A disc magnet, 8 mm across and 2.5 thick, has to sit on the rear end of a motor shaft, where a field sensor reads its angle. Please design what holds it.

The shaft is steel. Measured from its end face, it has a socket 9 mm in diameter and 4.5 deep, and below that an M3 thread 7 deep; the flat end face is 14 mm across. The sensor's circuit board lies 8.5 mm behind the end face, and the magnet's outer face should be 2 to 3 mm from the board. The magnet must run on the shaft's axis within 0.1 mm, and the steel should not short its field.

The shaft turns both ways at up to 4,100 rpm and reverses hard. The space reaches 115 °C. The magnet may sit at any angle, since the zero is measured afterwards. Quantity: 10,000 a year.

The carrier must not be magnetic and must run true, so it is turned from 6061 aluminium bar.

A pilot 4 mm long fits the 9 mm socket with 0.03 mm of play, so the magnet is at most 0.015 mm off the axis from that fit, and 0.05 mm more from the play in its pocket. A 14 mm shoulder seats on the shaft's end face and keeps the part square.

The body is 6 mm long, which leaves 2.5 mm to the board. The magnet is bonded in a pocket 8.1 mm wide and 2.5 mm deep, flush with the outer face, with almost 3 mm of wall round it. Its back is then 3.5 mm from the steel.

That 3.5 mm also holds the fastening: a 6 mm counterbore takes the head of one stainless M3 × 10 screw under the magnet. The screw reaches 5.5 mm into the shaft's thread. Retaining compound on pilot and screw stops them from working loose as the shaft reverses.

CAD program (CadQuery, mm):

```python
"""Magnet carrier."""

import cadquery as cq

PILOT_PLAY = 0.03
CLEAR = {2.5: 2.9, 3: 3.4, 4: 4.5}
BOND = 0.05
CARRIER_D = 14
CARRIER_L = 6
CARRIER_PILOT = 9
CARRIER_PILOT_L = 4
SENSE_D, SENSE_T, CARRIER_HEAD_BORE = 8, 2.5, 6

CARRIER_SCREW_Z = CARRIER_L - SENSE_T - 3.5
CARRIER_PILOT_R = (CARRIER_PILOT - PILOT_PLAY) / 2
CARRIER_CUT = [
    (CARRIER_PILOT_R - 0.3, -CARRIER_PILOT_L),
    (CARRIER_PILOT_R, 0.3 - CARRIER_PILOT_L),
    (CARRIER_PILOT_R, 0),
    (CARRIER_D / 2, 0),
]
CARRIER_BORE_CUT = [
    (SENSE_D / 2 + BOND + 0.3, CARRIER_L),
    (SENSE_D / 2 + BOND, CARRIER_L - 0.3),
    (SENSE_D / 2 + BOND, CARRIER_L - SENSE_T),
    (CARRIER_HEAD_BORE / 2, CARRIER_L - SENSE_T),
    (CARRIER_HEAD_BORE / 2, CARRIER_SCREW_Z),
]

carrier = (
    cq.Workplane("XZ")
    .polyline([
        (CLEAR[3] / 2, -CARRIER_PILOT_L),
        *CARRIER_CUT,
        (CARRIER_D / 2, CARRIER_L),
        *CARRIER_BORE_CUT,
        (CLEAR[3] / 2, CARRIER_SCREW_Z),
    ])
    .close()
    .revolve(360, (0, 0, 0), (0, 1, 0))
)

result = carrier
```
